Between the base and the load deck of a restaurant robot runs an open slot for a laser scanner, and this part is the slot's floor and rear end, hiding the electronics below and keeping spilled soup off them. In millimetres from the drive axle's midpoint and the floor, it lies at height 243 on a front shoulder whose edge is 225 ahead and sweeps back 20 degrees beyond 63 to each side, laps side shells whose ledges begin 200 out, and stands on a shelf at height 190 with M4 nuts at (±88, −112) and (±88, 108); the shoulder has screw bosses at (±70, −203) and (±178, −163). A 68 mm scanner, its window starting at 247, rises through it at (0, −178), frame posts 18.5 across at (±162, −126) and (±162, 105), the slot ends 129 behind the axle under a plate at height 277, and a year's need is 1,000.

Soup will reach this floor, so every hole that can't be closed needs a raised edge. The collars stand 4 mm high round the posts and 1.5 mm round the scanner, up to where its window begins.

The floor is a 2.5 mm sheet, 412 mm wide, so it laps each side ledge by 6 mm, and small lips underneath back the side shells. A wall at the rear closes the slot and stops 1 mm below the plate above.

The shelf lies 53 mm lower. Instead of separate spacers, four deep cups reach down to it, and the screws sit at their bottoms. Flush with the floor, the cups' 12 mm mouths would let soup run in, stand on the screws and seep under their heads to the shelf. So each mouth has a raised edge 1.5 mm high and 2 mm thick, like the scanner's collar, which keeps out soup up to that depth; a higher one would stand in the scanner's view. Sheet metal would need welded collars and cups; one moulding in ABS has them all, with draft on each. Black ABS needs no paint and keeps the slot dark.

CAD program (CadQuery, mm):

```python
"""Slot liner."""

import math
import cadquery as cq

SIDES = (-1, 1)
THIN_WALL = 2.5
SHELL_SEAM_Y = -148
LEDGE_X = 200
LEDGE_Z = 243
SLOT_END_Y = 129
SHOULDER_Z, SHOULDER_Y, FACET_X, FACET_YAW, FACET_PITCH, FACET_BLEND = 208, -250, 63, 20, 35, 200
LINER_TOP, LINER_X = LEDGE_Z + THIN_WALL, 206
DECK_Z = 274
POST_X = 162
POST_Y = (-126, 105)
POST_FLATS = 16
POST_D = POST_FLATS / math.cos(math.radians(30))
SHELF_Z, SHELF_T = 187, 3
SHELF_TOP = SHELF_Z + SHELF_T
LINER_SCREWS = [(side * x, y) for side in SIDES for x, y in ((88, -112), (88, 108))]
SHOULDER_SCREWS = [(side * x, y) for side in SIDES for x, y in ((70, -203), (178, -163))]
LIDAR_Y = (-178, 190)
LIDAR_D = 68


def pegs(spots, z, d, length, draft):
    """Rounds that start at height z with diameter d and grow by their draft."""
    peg = cq.Solid.makeCone(d / 2, d / 2 + length * math.tan(math.radians(draft)), length)
    return cq.Workplane("XY", origin=(0, 0, z)).pushPoints(spots).eachpoint(lambda loc: peg.moved(loc), True)


def facet_inset(z):
    return (z - SHOULDER_Z) * math.tan(math.radians(FACET_PITCH))


POSTS = [(side * POST_X, y) for side in SIDES for y in POST_Y]

# plate, set inside the shoulder's facets
inset = facet_inset(LEDGE_Z) + 2
front_y = SHOULDER_Y + inset
corner_x = FACET_X - inset * math.tan(math.radians(FACET_YAW / 2))
side_y = front_y + (LINER_X - corner_x) * math.tan(math.radians(FACET_YAW))
liner = (
    cq.Workplane("XY", origin=(0, 0, LEDGE_Z))
    .polyline([
        (corner_x, front_y),
        (LINER_X, side_y),
        (LINER_X, SLOT_END_Y - 1),
        (-LINER_X, SLOT_END_Y - 1),
        (-LINER_X, side_y),
        (-corner_x, front_y),
    ])
    .close()
    .extrude(THIN_WALL)
    .edges("|Z").edges("<Y")
    .fillet(FACET_BLEND - inset)
)

# rear wall
wall_x, wall_y = 2 * (LEDGE_X - 1), 3
liner_wall = (
    cq.Workplane("XY", origin=(0, SLOT_END_Y - 3, LEDGE_Z + 1))
    .rect(wall_x, wall_y)
    .workplane(offset=DECK_Z + 2 - (LEDGE_Z + 1))
    .rect(wall_x - 2 * 0.55, wall_y - 2 * 0.55)
    .loft(ruled=True)
)
liner = liner.union(liner_wall)

for spots, d, high in (([(0, LIDAR_Y[0])], LIDAR_D + 4, 1.5), (POSTS, POST_D + 2.5, 4)):  # collars keep spills off the electrics
    liner = liner.union(pegs(spots, LINER_TOP, d + 4, high, -1))
    liner = liner.cut(pegs(spots, LEDGE_Z, d, 10, 1))

lip_x, lip_y = 1.8, SLOT_END_Y - 8 - (SHELL_SEAM_Y + 6)
for side in SIDES:  # lips that back the side shells
    lip = (
        cq.Workplane("XY", origin=(side * (LEDGE_X - 1.1), SHELL_SEAM_Y + 6 + lip_y / 2, LEDGE_Z - 5))
        .rect(lip_x - 2 * 0.3, lip_y - 2 * 0.3)
        .workplane(offset=5)
        .rect(lip_x, lip_y)
        .loft(ruled=True)
    )
    liner = liner.union(lip)

liner = liner.cut(
    cq.Workplane("XY", origin=(0, 0, LEDGE_Z)).pushPoints(SHOULDER_SCREWS).circle(3.4 / 2).extrude(15, both=True)
)

liner = liner.union(pegs(LINER_SCREWS, LINER_TOP, 16, 1.5, -1))  # collars round the cups' mouths, up to where the scanner's window begins

# drafted cups that sink the heads of screws below the face
liner = liner.union(pegs(LINER_SCREWS, SHELF_TOP, 10 + 2 * 2, LINER_TOP - 1 - SHELF_TOP, 1))
liner = liner.cut(pegs(LINER_SCREWS, SHELF_TOP + 2, 10, 60, 1))
liner = liner.cut(
    cq.Workplane("XY", origin=(0, 0, SHELF_TOP - 1)).pushPoints(LINER_SCREWS).circle(5 / 2).extrude(4)
)

result = liner
```
